A drone's spray boom is clamped to a leg rail on each side. You have the inner half of that clamp, and it has a second job: to keep the tank from sliding sideways.

Work from the rail's axis. The rail is a 16 mm tube running fore and aft. The outer half is 22 mm wide and 37 mm high. It sends two M4 x 20 screws inward, 14 mm above and below the axis, with their heads seated 11 mm outboard. The clamp leans 2 degrees, with its top toward the tank.

The tank is moulded in HDPE. Its side is upright, 19.6 mm inboard of the axis. It is flat only from 10 mm above the axis upward; below that it curves away. A full tank can push with 115 N. It should have a little play, but no more than 0.5 mm a side. Wet surroundings, 400 a year.

A plain clamp half could be thin. This one is 18.7 mm from the rail's axis to its back, because the back is the tank's stop. With the 2 degree lean, its top edge comes nearest and stands 0.3 mm from the tank.

It matches the outer half at 22 x 37 mm. The height matters: it reaches 18.5 mm above the axis and so overlaps the flat of the tank's side by about 8 mm. Because of the lean, the top edge touches first, over 14 mm of its length, so the tank's wall is to be checked for wear there.

A 16 mm saddle holds the rail. The inner face stops 0.5 mm short of the axis, so the screws squeeze the tube before the halves can meet. The block is thick enough for blind threads, 11 mm deep. The screws use 8.5 mm of them, and nothing sticks out toward the tank.

It is milled from 6061 and faced to thickness last, since that face sets the gap. The 18.7 mm suits only a tank that is true to size. A moulded one can easily be 1 mm too wide or too narrow, which moves each side by 0.5 mm: a cap of that one thickness would then jam by 0.2 mm or leave 0.8 mm of play. So each cap is left at 20 mm from axis to back until its tank is at hand. Before the last cut, measure from the rail's axis to the tank's side, and face the cap to 0.9 mm less: 18.2 to 19.2 mm for such tanks. Measure at about 20 °C. Heat moves each side by about 0.02 mm a degree, so the 0.3 mm of play is gone at 35 °C and grows to 0.5 mm at 10 °C; a hotter tank jams, and a colder one has too much play. The 4 mm corners round only the ends of the top edge. Left sharp, the edge itself would scrape the tank's wall, so the back has a 1 mm radius all round, and the cap fits either way up. The radius is put on after the facing, which would cut into an earlier one.

The part in CadQuery (millimetres):

```python
"""Rail cap."""

from math import radians, sin
import cadquery as cq

PITCH = {3: 0.5, 4: 0.7}
SKID_X = 230
SPLAY = 15
RAIL_D = 16
RAIL_UP = 241
RAIL_X = SKID_X - RAIL_UP * sin(radians(SPLAY))
TANK_W = 296
BOOM_RISE = 2
SADDLE_W = 22
SADDLE_H = 37
SADDLE_GAP = 1
SADDLE_SCREW_Z = 14
SADDLE_CORNER = 4
RAIL_CAP_T = round(RAIL_X - TANK_W / 2 - SADDLE_H / 2 * sin(radians(BOOM_RISE)) - 0.3, 1)  # the caps are the tank's side stops: this suits a tank true to size, and each cap is faced to its own
CAP_EDGE = 1  # spares the tank's wall
SADDLE_THREAD = 11


def tapped(body, points, size, depth):
    """A blind thread, drilled three pitches deeper."""
    return (
        body.pushPoints(points)
        .circle(size / 2)
        .cutBlind(depth)
        .pushPoints(points)
        .circle((size - PITCH[size]) / 2)
        .cutBlind(depth + 3 * PITCH[size])
    )


def saddle(thickness):
    """Half of the clamp on a rail."""
    rail = cq.Workplane("XZ").circle(RAIL_D / 2).extrude(SADDLE_W, both=True)
    return (
        cq.Workplane("YZ", origin=(SADDLE_GAP / 2, 0, 0))
        .rect(SADDLE_W, SADDLE_H)
        .extrude(thickness - SADDLE_GAP / 2)
        .edges("|X")
        .fillet(SADDLE_CORNER)
        .cut(rail)
    )


half = saddle(RAIL_CAP_T)
cap = tapped(half, [(0, s * SADDLE_SCREW_Z) for s in (1, -1)], 4, SADDLE_THREAD)
cap = cap.faces(">X").edges().fillet(CAP_EDGE)  # put on after the facing

result = cap
```
